Over each drive wheel the plastic skirt has to be tied to the steel deck, where there is hardly any wall to hold on to. Take the axis of the deck's M6 screw and the deck's top face as datum, with x pointing outboard.

The skirt's inner face is at x = 24.5 mm at deck height and leans inboard by 1° as it rises. It is flat only from 4.5 mm below the deck's top to 7.5 mm above it: the wheel arch begins below, and the skirt curves inward above. The deck ends at x = 9 mm. A bolted plate stands on it inboard of x = −11 mm. The screw's washer is 12 mm across.

The joint holds the skirt's weight and takes kicks. The skirt must unscrew from above. Four per machine, 600 a year.

Only 12 mm of flat wall is available, too little for the upright leg of a bent bracket. A solid block can use nearly all of it. The lug is 7.5 mm thick above the deck, and outboard of the deck's edge a heel drops 3 mm lower. That gives a bonding face 10.5 mm high and 24 mm wide, cut to the wall's 1° lean so that the glue line stays even.

The heel starts at x = 11 mm and the inner end stops at x = −9 mm, 2 mm clear of the deck's edge and of the bolted plate. The screw hole is 7.6 mm, which lets the skirt shift a little before the M6 is tightened.

Sintered PA12 makes the stepped, slanted block in one piece without a mould, and it is tough enough for kicks.

The model, in CadQuery:

```python
"""Skirt lug."""

import math
import cadquery as cq

PLATE = 9.53
CLEAR = {3: 3.4, 4: 4.5, 5: 5.5, 6: 6.6, 8: 9, 10: 11, 12: 13.5}  # ISO 273
WALL = 3  # formed covers
SKIRT_BOTTOM = 61
SKIRT_HALF = 269
SKIRT_DRAFT = 1
DECK_Z = 309
DECK_HALF = 226
DECK_EAR_X = 246
DECK_TOP = DECK_Z + PLATE
SKIRT_LUG = (24, 7.5)
SKIRT_LUG_X = 237
SKIRT_LUG_HEEL = 3


def tan(degrees):
    return math.tan(math.radians(degrees))


def skirt_wall(z):
    """How far the skirt's inner face stands inside its plan at height z."""
    return WALL + (z - SKIRT_BOTTOM) * tan(SKIRT_DRAFT)


def make_skirt_lug():
    """Bonded into the skirt over a wheel; z = 0 is the deck's top, and the screw is at the origin."""
    (width, thickness), inner, heel = SKIRT_LUG, DECK_HALF + 2 - SKIRT_LUG_X, DECK_EAR_X + 2 - SKIRT_LUG_X
    wall = [(SKIRT_HALF - skirt_wall(DECK_TOP + z) - SKIRT_LUG_X, z) for z in (-SKIRT_LUG_HEEL, thickness)]
    return (
        cq.Workplane("XZ")
        .polyline([(inner, 0), (heel, 0), (heel, -SKIRT_LUG_HEEL), *wall, (inner, thickness)])
        .close()
        .extrude(width / 2, both=True)
        .faces(">Z")
        .workplane(origin=(0, 0, 0))
        .hole(CLEAR[6] + 1)
    )


result = make_skirt_lug()
```
